Design the housing of the first fold mirror in a glass drilling machine, 60 a year. It takes a laser beam that comes forward and sends it straight down.

- Datum: where the beam turns; x right, y back, z up.
- Bulkhead behind: face at y 54 with an 18 mm beam hole. M5 threads at x -49.5 and 40.5, z -19 and 14; 4 mm pins at the same x, z -2.
- Mirror unit, inserted from above: barrel 29.9 for 5 under the flange and 27 below, so that it can tilt; flange 52 x 4 with its underside at z 44. It is adjusted by three pulling M4 x 12 and three pushing screws, by turns every 60 degrees on a 42 mm circle with a pulling one at the front (-y), over a 30 x 2 O-ring squeezed to 1.5.
- Bellows collar below: spigot 29.94 x 8, flange against z -30.
- The carriage accelerates at 5 m/s²; the aim must hold.
- Dust must stay out; the adjusting screws are reached from above.

The housing hangs off a wall, so its back is the reference and everything else is cut square to it. A 6061 block machined in four set-ups holds the two beam axes in one rigid piece.

A single 30 mm bore from the mirror's seat to the underside guides the barrel at the top and takes the bonded collar at the bottom. The beam enters through an 18 mm hole from the back.

The seat is at z 42.5, 1.5 under the flange, for the O-ring. The 53 mm recess above it runs up to z 56. M4 heads on the flange end at z 52, so the rim shields the adjustment from knocks while a key still reaches it.

Ears 15 wide and 11 thick carry the four M5 screws beside the body, where a driver reaches them from the front. Two pin holes are reamed through the ears with the bulkhead. The part is tumbled and anodised.

The part in OpenSCAD (millimetres):

```openscad
// Upper mirror housing.

$fn = 96;
eps = 0.01;

M4_PITCH = 0.7;
M4_TAP_DRILL = 3.3;
M5_CLEARANCE = 5.5;
LEAD_IN = 0.5;

UPPER_HOUSING = [[-42, 33], [-36, 54], [-30, 56]];
EAR = [15, 11];
EAR_TOP = 38;
PORT = 30;
BEAM_HOLE = 18;
MOUNT_REACH = 44;
MOUNT_FLANGE = [52, 4];
UPPER_SCREW_X = [-49.5, 40.5];
UPPER_SCREW_Z = [-19, 14];
UPPER_DOWEL_D = 4;
UPPER_DOWEL_Z = -2;
MOUNT_GAP = 1.5;
MOUNT_CIRCLE = 21;
MOUNT_SEAT = MOUNT_REACH - MOUNT_GAP;
MOUNT_SCREW_D = 4;
MOUNT_SCREW_LENGTH = 12;
MOUNT_SCREW_GRIP = MOUNT_FLANGE[1] + MOUNT_GAP;

function thread_depth(length, grip, pitch) = ceil(2 * (length - grip + 1.5 * pitch)) / 2;

module block(x, y, z) {
    translate([x[0], y[0], z[0]])
        cube([x[1] - x[0], y[1] - y[0], z[1] - z[0]]);
}

// A bore down from the origin, with a lead-in chamfer.
module seat(d, depth) {
    rotate_extrude()
        polygon([
            [0, eps], [d / 2 + LEAD_IN, eps], [d / 2 + LEAD_IN, 0],
            [d / 2, -LEAD_IN], [d / 2, -depth - eps], [0, -depth - eps]
        ]);
}

// A blind tapped hole down from the origin, with the drill two pitches deeper than the thread.
module tapped(d, drill, pitch, depth) {
    translate([0, 0, -depth])
        cylinder(d = d, h = depth + eps);
    translate([0, 0, -depth - 2 * pitch])
        cylinder(d = drill, h = depth + 2 * pitch + eps);
}

// The bore for a fold mirror's mount, whose far end takes the bellows' collar.
module mirror_bores(top, port) {
    translate([0, 0, MOUNT_SEAT]) {
        cylinder(d = MOUNT_FLANGE[0] + 1, h = top - MOUNT_SEAT + eps);
        seat(PORT, MOUNT_SEAT + port);
        for (a = [0, 120, 240])
            translate([MOUNT_CIRCLE * sin(a), -MOUNT_CIRCLE * cos(a), 0])
                tapped(MOUNT_SCREW_D, M4_TAP_DRILL, M4_PITCH,
                       thread_depth(MOUNT_SCREW_LENGTH, MOUNT_SCREW_GRIP, M4_PITCH));
    }
}

// A hole through an ear, along y.
module ear_hole(d, x, z) {
    translate([x, UPPER_HOUSING[1][1] - EAR[1] - eps, z])
        rotate([-90, 0, 0])
            cylinder(d = d, h = EAR[1] + 2 * eps);
}

module upper_mirror_housing() {
    x = UPPER_HOUSING[0];
    y = UPPER_HOUSING[1];
    z = UPPER_HOUSING[2];
    difference() {
        union() {
            block(x, y, z);
            block([x[0] - EAR[0], x[1] + EAR[0]], [y[1] - EAR[1], y[1]], [z[0], EAR_TOP]);
        }
        mirror_bores(z[1], -z[0]);
        rotate([-90, 0, 0])
            cylinder(d = BEAM_HOLE, h = y[1] + eps);
        for (sx = UPPER_SCREW_X) {
            for (sz = UPPER_SCREW_Z)
                ear_hole(M5_CLEARANCE, sx, sz);
            ear_hole(UPPER_DOWEL_D, sx, UPPER_DOWEL_Z);
        }
    }
}

upper_mirror_housing();
```
